- Closes one side of a motor housing, with a drone motor outside and its controller inside.
- Datum: motor axis on the lid's outer face; x along the arm, outward.
- Housing: 104 x 64 mm, corners 3 mm. M3 threads at x = ±28 and ±43, y = ±27.5. Its opening is 47 mm wide from x = -50 to 50, and 60 mm wide between x = -22 and 23. Inboard of x = -22 only 2.3 mm of its depth is free.
- Motor: 20 mm spigot, 1.5 mm long; four M4 threads on a 35 mm circle at 45°, in a base 6.5 mm thick. Its leads pass in a 9 mm bush at (0, 23.5).
- Controller: 67 x 36 x 13 mm. It lies flat on the lid to shed heat, with screws at x = -17 and 26 on the centreline.
- Load: 65 N of lift, 2.5 N·m of torque, vibration, spray.
- 800 a year.

Motor and controller share one plate, so the plate must locate the motor, carry heat and leave a flat inside face. Milled 6061 does all three. Everything that fits is cut from the inner side in one set-up, so spigot hole, screw holes and locating pad agree.

The rim is 2 mm thick and covers the housing's edge. Inside it a further 2 mm pad, from x = -22 outward, follows the opening with 0.15 mm of play. The pad, not the eight clearance holes, sets the motor's position. Friction between rim and housing takes its torque: eight M3 screws at 1 kN each, with friction of 0.15 and a mean lever of 45 mm, hold 54 N·m against 2.5 N·m.

The pad also gives 4 mm of metal under the motor. The four M4 heads need that: their 90° countersinks go 2.25 mm deep and leave 1.75 mm beneath. Sunk flush, they let the controller lie flat across them. The controller's own two screws thread into the same 4 mm.

The part in CadQuery (millimetres):

```python
"""Motor lid. Carries a motor outside and its controller inside; the pad locates it in the block."""

import math
import cadquery as cq

CLEAR = {2: 2.2, 3: 3.4, 4: 4.5}
BLOCK_L = 104
BLOCK_W = 64
BLOCK_R = 3
BLOCK_WALL = 2
BAY_FROM, BAY_TO, LEDGE_Y, BAY_R = -22, 23, 23.5, 4.5  # room for the controllers
LID_T = 2
LID_PAD = 2
LID_PLAY = 0.15
LID_SCREWS = [(x, y) for x in (-43, -28, 28, 43) for y in (-27.5, 27.5)]
ESC_SCREWS = (-17, 26)
MOTOR_PILOT = 20
MOTOR_PCD = 35
VENT_D = 9
VENT_R = 23.5


def polar(r, angle):
    return (r * math.cos(math.radians(angle)), r * math.sin(math.radians(angle)))


def bay_outline(less=0):
    """The controllers' room in plan, between the ledges that take the lids' screws."""
    end, side = BLOCK_L / 2 - BLOCK_WALL - less, BLOCK_W / 2 - BLOCK_WALL - less
    half = [(BAY_FROM + less, side), (BAY_TO - less, side), (BAY_TO - less, LEDGE_Y - less), (end, LEDGE_Y - less)]
    return (
        cq.Sketch()
        .polygon([*half, *[(x, -y) for x, y in reversed(half)], half[0]])
        .vertices()
        .filter(lambda v: abs(v.X - half[2][0]) > 1e-6 or abs(v.Y) > LEDGE_Y)
        .fillet(BAY_R - less)
        .reset()
        .vertices()
        .filter(lambda v: abs(v.X - half[2][0]) < 1e-6 and abs(v.Y) < LEDGE_Y + 0.1)
        .fillet(1.5 + less)
        .reset()
    )


MOTOR_HOLES = [polar(MOTOR_PCD / 2, 45 + 90 * k) for k in range(4)]
SINK_D = 9  # takes the head of ISO 10642 M4

pad = cq.Workplane("XY", origin=(0, 0, -LID_T)).placeSketch(bay_outline(LID_PLAY)).extrude(-LID_PAD)

lid = (
    cq.Workplane("XY")
    .rect(BLOCK_L, BLOCK_W)
    .extrude(-LID_T)
    .edges("|Z")
    .fillet(BLOCK_R)
    .union(pad)
)

for d, places in ((MOTOR_PILOT, [(0, 0)]), (VENT_D, [(0, VENT_R)]), (CLEAR[3], LID_SCREWS), (3, [(x, 0) for x in ESC_SCREWS])):
    lid = lid.cut(cq.Workplane("XY").pushPoints(places).circle(d / 2).extrude(-LID_T - LID_PAD))

result = (
    lid.faces("<Z")
    .workplane(origin=(0, 0, 0))
    .pushPoints(MOTOR_HOLES)
    .cskHole(CLEAR[4], SINK_D, 90)
)
```
